In a walking toy robot, this gear turns a sliding shaft that chooses between two motions. It sits fast on the end of a knurled 2 mm steel shaft and passes 18 mN m at 207 rpm. Measured outward from the floor of a 5.4 mm wide cup in the gearbox, the cup ends at 2.8 mm, the shaft at 5.1 mm, and an idler wheel (34 teeth, module 0.5, shift −0.5, centre distance 13.0 mm) lies from 3.1 to 4.7 mm. The driving pinion (9 teeth, shift +0.4, centre distance 7.2 mm) runs from 3.0 to 10.9 mm, where a larger wheel begins. The shaft slides 4.8 mm outward and back while turning: the gear must stay on the pinion throughout, leave the idler, and find its way back into it. 100,000 a year, greased, indoors.

The two centre distances settle the teeth: 19 of module 0.5, unshifted. The load on them is small, 18 / 4.75 = 3.8 N, so moulded acetal does, and it slides well along the pinion.

The wheel is 1.9 mm thick. That covers 1.5 mm of the idler when home and stays 1 mm clear of the larger wheel when slid out. The face that leads on the way back is chamfered, about 0.3 mm deep at the tips, so teeth that arrive out of step can slip in.

Holding on the shaft is harder: 18 mN m at 1 mm radius is 18 N. A 4.6 mm hub reaches into the cup and lengthens the bore from 1.9 to 4.9 mm. It ends 0.2 mm short of the cup's floor. The bore is 1.92 mm, pressed over the knurls, with a lead-in at the hub's end.

The part in CadQuery (millimetres):

```python
"""Selector gear, at home. The floor of the gearbox's cup is at Z = -4.2, and outward is -Z."""

import math
import cadquery as cq

GRIP = 0.08
SHAFT = 2
BACKLASH = 0.1
SELECTOR_TEETH = (19, 0.5, 0)


def polar(radius, angle):
    return radius * math.cos(math.radians(angle)), radius * math.sin(math.radians(angle))


SELECTOR_GEAR_X, SELECTOR_HUB_D = (-9.3, -7.4, -4.4), 4.6  # wheel, then hub, at home, where it also turns the idler; slid outward, it leaves the idler


def gear(teeth, z0, z1):
    """An involute gear from z0 to z1, a tooth on +X."""
    count, module, shift = teeth
    pitch, angle = count * module / 2, math.radians(20)
    base = pitch * math.cos(angle)
    root, tip = pitch + module * (shift - 1.25), pitch + module * (shift + 1)
    thick = module * (math.pi / 2 + 2 * shift * math.tan(angle)) - BACKLASH / 2

    def half(r):
        roll = math.acos(min(base / r, 1))
        return math.degrees(thick / (2 * pitch) + math.tan(angle) - angle - math.tan(roll) + roll)

    radii = [base, (base + tip) / 2, tip]
    step = 360 / count
    turns = [step * (k - count // 2) for k in range(count)]
    profile = cq.Workplane("XY", origin=(0, 0, z0)).moveTo(*polar(base, turns[0] - half(base)))
    for turn in turns:
        rising = [polar(r, turn - half(r)) for r in radii]
        falling = [polar(r, turn + half(r)) for r in reversed(radii)]
        following = turn + step - half(base)
        profile = (
            profile.threePointArc(rising[1], rising[2])
            .lineTo(*falling[0])
            .threePointArc(falling[1], falling[2])
            .lineTo(*polar(root, turn + half(base)))
            .lineTo(*polar(root, following))
            .lineTo(*polar(base, following))
        )
    return profile.close().extrude(z1 - z0)


start, end, hub = SELECTOR_GEAR_X
lead = 0.3

# chamfered teeth slide into the idler's
blank = (
    cq.Workplane("XZ")
    .polyline([(0, start), (-5.4, start), (-5.4, end - 0.35), (-4.4, end), (0, end)])
    .close()
    .revolve(360, (0, 0, 0), (0, 1, 0))
)

wheel = (
    gear(SELECTOR_TEETH, start, end)
    .intersect(blank)
    .union(cq.Workplane("XY", origin=(0, 0, end)).circle(SELECTOR_HUB_D / 2).extrude(hub - end))
    .faces(">Z")
    .workplane(origin=(0, 0, hub))
    .cskHole(SHAFT - GRIP, SHAFT - GRIP + 2 * lead, 90)
)

result = wheel
```
